- Flat link that joins three cranks of a shaker to the four supports of its platform.
- Datum: axis of the driven crank's post, x across, y to the rear, in mm.
- Bearing housings at (0, 0), (−50, −50), (50, −50): each has a 40 flange under the carrier, a 23 neck standing 4.5 above the flange, and three M3 threads on a 33 circle. The first has them at 30°, 150° and 270°, the others at 90°, 210° and 330°.
- The cranks' spacing varies slightly; the joint must not bind them.
- Platform supports at (±75, ±30): tubes, 12 outside and 7.5 inside, that stand on the link, each clamped by an M4 screw from above.
- A cable is clipped at (41, 32) with M3 and tied near (29, 17).
- Room: 14 above the flanges, 10 below.
- Motion: 1.5 radius at up to 1,600 rpm. Loads: 40 N sideways and 50 N down on the platform.
- 2,000 a year.

Every gram here pulls on the cranks: at 1,600 rpm the acceleration is 42 m/s². I use 4 mm aluminium, laser-cut flat, which comes to about 120 g. The same plate in steel would weigh about 230 g more and add 10 N. Three windows between the housings take out another 51 g, or 2 N.

The outline, 168 × 109 mm, just encloses the supports and housings, with the front corners cut off.

Three cranks on one rigid plate bind if their spacing differs. The nine M3 holes are therefore 3.8 mm and the neck holes 24 mm, so each housing finds its place on its post before the screws are tightened.

The supports' holes are 7.1 mm, for clinch standoffs that give the M4 screws more thread than 4 mm of plate. A 4.2 mm hole takes a clinch nut for the cable clip, and two 4 mm holes take the tie.

CAD program (build123d, mm):

```python
"""Carrier."""

from math import cos, radians, sin
from build123d import *

CARRIER_CLIP = (41, 32)
CARRIER_TIE = (29, 17)
CRANKS = [(0, 0), (-50, -50), (50, -50)]
HOUSING_NECK = 23
HOUSING_PCD = 33
HOUSING_TURNS = (180, 0, 0)
CARRIER_T = 4
PILLARS = [(x, y) for x in (-75, 75) for y in (-30, 30)]
PILLAR_NUT = (7.1, 4, 8)
CLINCH = {3: (6.3, 4.2, 1.5), 4: (7.9, 5.4, 2)}  # a self-clinching nut's body, shank and height


def polar(r, angle):
    return r * cos(radians(angle)), r * sin(radians(angle))


HOUSING_SCREWS = [polar(HOUSING_PCD / 2, a) for a in (90, 210, 330)]
HOUSINGS = [Pos(*place) * Rot(0, 0, turn) for place, turn in zip(CRANKS, HOUSING_TURNS)]
CARRIER_SCREWS = [tuple((housing * Pos(*place)).position)[:2] for housing in HOUSINGS for place in HOUSING_SCREWS]

with BuildPart() as carrier:
    with BuildSketch() as outline:
        Polygon((-84, 39), (-84, -38), (-66, -70), (66, -70), (84, -38), (84, 39), align=None)
        fillet(outline.vertices(), 8)
        with Locations((-53, 1), (53, 1)):
            RectangleRounded(36, 44, 10, mode=Mode.SUBTRACT)
        with Locations((0, -40)):
            RectangleRounded(50, 36, 10, mode=Mode.SUBTRACT)
        with Locations(CARRIER_TIE), GridLocations(0, 9, 1, 2):
            Circle(2, mode=Mode.SUBTRACT)
        for d, places in ((HOUSING_NECK + 1, CRANKS), (PILLAR_NUT[0], PILLARS), (CLINCH[3][1], [CARRIER_CLIP]),
                          (3.8, CARRIER_SCREWS)):  # the housings stand on their posts before they are screwed fast
            with Locations(*places):
                Circle(d / 2, mode=Mode.SUBTRACT)
    extrude(amount=CARRIER_T)

result = carrier.part
```
